Design the lower half of the hub for a two-bladed folding drone propeller, 755 mm across.

Datum: the motor bell's top face, z along the shaft.

- Bell: pilot 11.96 mm across and 2 mm high; four M3 threads on a 20 mm circle.
- Blades: roots 7 mm thick and 24 mm wide, mid-plane at z = 14, with a 0.5 mm washer on each side. They turn on 6 mm shoulder screws, 54 mm apart, whose full shank ends at z = 6.3.
- A flat cap closes the hub above the roots and shares the load.
- Under each screw sits a nut 5 mm high, and the screw's tip reaches down to z = -0.2. Both must clear the bell, whose top slopes down from a radius of 15 mm and lies at z = -1 at a radius of 25 mm.
- Blades fold by 105° each way and must stop there.
- At 3,500 rpm each blade pulls outward with about 800 N. Rotor thrust is 80 N.
- 320 a year.

The roots need a floor, a fixed gap and a fold stop. One milled piece of 6061-T6 gives all three.

A 28 mm pillar rises from the bell to z = 18. Its top carries the cap, which leaves exactly 8 mm for a root and two washers. The pillar is also the stop: at 105° the blade's axis passes 27 x sin 105° = 26.1 mm from the centre, and less half the root's width that is 14.1 mm, within 0.1 mm of the pillar's radius.

The plate is 4 mm thick and 26 mm wide. Its underside is at z = 6, so a 5 mm nut fits beneath. The screw's tip clears the bell's slope by 0.8 mm. The pivot holes are reamed to 6 mm, since blade play becomes vibration. The shank bears on 3.7 mm of the plate, so half of 800 N presses there with 18 MPa.

A 12 mm bore centres it on the pilot. Four 5 mm holes between the screws take out weight. The blades' bending on the hub still needs a test.

CAD program (CadQuery, mm):

```python
"""Prop yoke. The bell's top face, the brief's datum, lies at z = 38.5 here."""

import cadquery as cq

CLEAR = {2.5: 2.9, 3: 3.4, 4: 4.5, 5: 5.5, 6: 6.6}

BELL_TOP = 38.5
PILOT_D = 12
PIVOT_X = 27
HUB_D = 28
YOKE_W = 26
YOKE_Z = 44.5
YOKE_T = 4
ROOT_T = 7
WASHER_T = 0.5
BLADE_Z = YOKE_Z + YOKE_T + WASHER_T + ROOT_T / 2
CAP_Z = BLADE_Z + ROOT_T / 2 + WASHER_T
HUB_SCREWS = (10, 45, 360, 4)  # radius, start angle, sweep, count
HUB_POCKETS, HUB_POCKET_D = (10, 0, 360, 4), 5  # under the cap
PIVOT_D = 6

hub = cq.Workplane("XY", origin=(0, 0, BELL_TOP)).circle(HUB_D / 2).extrude(CAP_Z - BELL_TOP)

yoke = (
    cq.Workplane("XY", origin=(0, 0, YOKE_Z))
    .slot2D(2 * PIVOT_X + YOKE_W, YOKE_W)
    .extrude(YOKE_T)
    .union(cq.Workplane("XY", origin=(0, 0, YOKE_Z)).circle(HUB_D / 2).extrude(YOKE_T))
    .edges("|Z")
    .filter(lambda e: abs(abs(e.Center().y) - YOKE_W / 2) < 1e-3 and abs(e.Center().x) < HUB_D / 2)
    .fillet(8)
)

result = (
    hub.union(yoke)
    .copyWorkplane(cq.Workplane("XY", origin=(0, 0, CAP_Z)))
    .pushPoints([(0, 0)])
    .hole(PILOT_D)
    .polarArray(*HUB_SCREWS)
    .hole(CLEAR[3])
    .polarArray(*HUB_POCKETS)
    .hole(HUB_POCKET_D)
    .pushPoints([(PIVOT_X, 0), (-PIVOT_X, 0)])
    .hole(PIVOT_D)
)
```
